- Keeps four motor coils off one half of a steel core, and keeps the wire from sliding off its teeth.
- Datum: the core's end face; the core is 4 high below it. Another piece covers the other half.
- Core: yoke radius 4.3, four teeth 2.2 wide, shoes from radius 7.8 to 8.5 at least, with 1.8 between shoes. All its corners, inner and outer, have a 0.25 radius.
- A tube of Ø6.6 passes through the middle.
- A magnet turns outside at radius 9.
- A steel cup floor turns 2.7 above the datum and can come 0.3 nearer.
- Each coil: 110 turns of 0.15 wire, about 0.17 over the enamel, wound in place by a flyer.
- Copper at about 100 °C; UL 94 V-0.
- 600,000 a year.

PA6 V0 fills thin walls, and a shape with one pull keeps the mould to two plates.

A 0.6 mm end plate covers the core's face from radius 3.8 outward. Liners of the same thickness go down 1.9 mm into the slots, with 0.05 mm of play on yoke, teeth and shoes. That stops 0.1 short of the core's middle, so this piece can't meet the other one before it seats.

All 16 liner corners that face the core are rounded to 0.2, which gives them the same 0.05 mm of play on its 0.25 radii. Sharp corners would cut 0.06 mm into those radii where the teeth meet the shoes, and just touch them at the yoke.

Above the plate, a collar round the yoke and a cheek on each shoe stand to 2.2 mm. They hold the coil between radius 4.95 and 7.15, with 1.6 mm of build. The turns need 110 × 0.17² = 3.2 of that 3.5 mm², so the wire must be laid evenly. The cup's floor stays 0.2 mm clear at its nearest.

The plate ends at radius 8.5, inside the pole faces. The liners leave the gaps between the shoes open for the flyer's wire.

The model, in CadQuery:

```python
"""Upper insulator."""

import math
import cadquery as cq

POLES = 4
YOKE_R = 4.3
TOOTH_W = 2.2
SHOE_R = 7.8
SLOT_GAP = 1.8
CORE_FILLET = 0.25
LINER, LINER_PLAY, LINER_L, LINER_R = 0.6, 0.05, 1.9, 8.5
COIL_IN, COIL_OUT, COIL_BUILD = YOKE_R + LINER + LINER_PLAY, SHOE_R - LINER - LINER_PLAY, 1.6
CHEEK_H = LINER + COIL_BUILD
BOARD_BORE = 7.6


def between_teeth(offset, height):
    """Room between two teeth, from the liners' ends up; its walls stand off yoke, teeth and shoes by the offset."""
    side, inner, outer = TOOTH_W / 2 + offset, YOKE_R + offset, SHOE_R - offset
    start = math.sqrt(inner ** 2 - side ** 2)
    end = math.sqrt(outer ** 2 - side ** 2)
    diagonal = 2 ** 0.5
    return (
        cq.Workplane("XY", origin=(0, 0, -LINER_L))
        .moveTo(start, side)
        .lineTo(end, side)
        .threePointArc((outer / diagonal, outer / diagonal), (side, end))
        .lineTo(side, start)
        .threePointArc((inner / diagonal, inner / diagonal), (start, side))
        .close()
        .extrude(height)
    )


def make_upper_insulator():
    """End plate on z = 0. Liners below it cover yoke, teeth and shoes; a collar and four cheeks above it hold the coils' ends."""
    bore_r = BOARD_BORE / 2
    collar_r = COIL_IN - LINER
    cheek_r = COIL_OUT + LINER
    part = (
        cq.Workplane("XZ")
        .polyline([
            (bore_r, 0),
            (LINER_R, 0),
            (LINER_R, LINER),
            (cheek_r, LINER),
            (cheek_r, CHEEK_H),
            (COIL_OUT, CHEEK_H),
            (COIL_OUT, LINER),
            (COIL_IN, LINER),
            (COIL_IN, CHEEK_H),
            (collar_r, CHEEK_H),
            (collar_r, LINER),
            (bore_r, LINER),
        ])
        .close()
        .revolve(360, (0, 0), (0, 1))
    )

    # Liners below the end plate, rounded to clear the core's inner corners
    liners = between_teeth(LINER_PLAY, LINER_L).edges("|Z").fillet(CORE_FILLET - LINER_PLAY)

    # Winding slots, and the gaps between the pole shoes
    slot = between_teeth(LINER + LINER_PLAY, LINER_L + LINER)
    gap_start, gap_end = (COIL_IN + COIL_OUT) / 2, LINER_R + 1
    gap = (
        cq.Workplane("XY")
        .box(gap_end - gap_start, SLOT_GAP, 4 * CHEEK_H)
        .translate(((gap_start + gap_end) / 2, 0, 0))
        .rotate((0, 0, 0), (0, 0, 1), 180 / POLES)
    )
    for i in range(POLES):
        angle = i * 360 / POLES
        part = part.union(liners.rotate((0, 0, 0), (0, 0, 1), angle), clean=False)
        part = part.cut(slot.rotate((0, 0, 0), (0, 0, 1), angle), clean=False)
        part = part.cut(gap.rotate((0, 0, 0), (0, 0, 1), angle), clean=False)
    return part


result = make_upper_insulator()
```
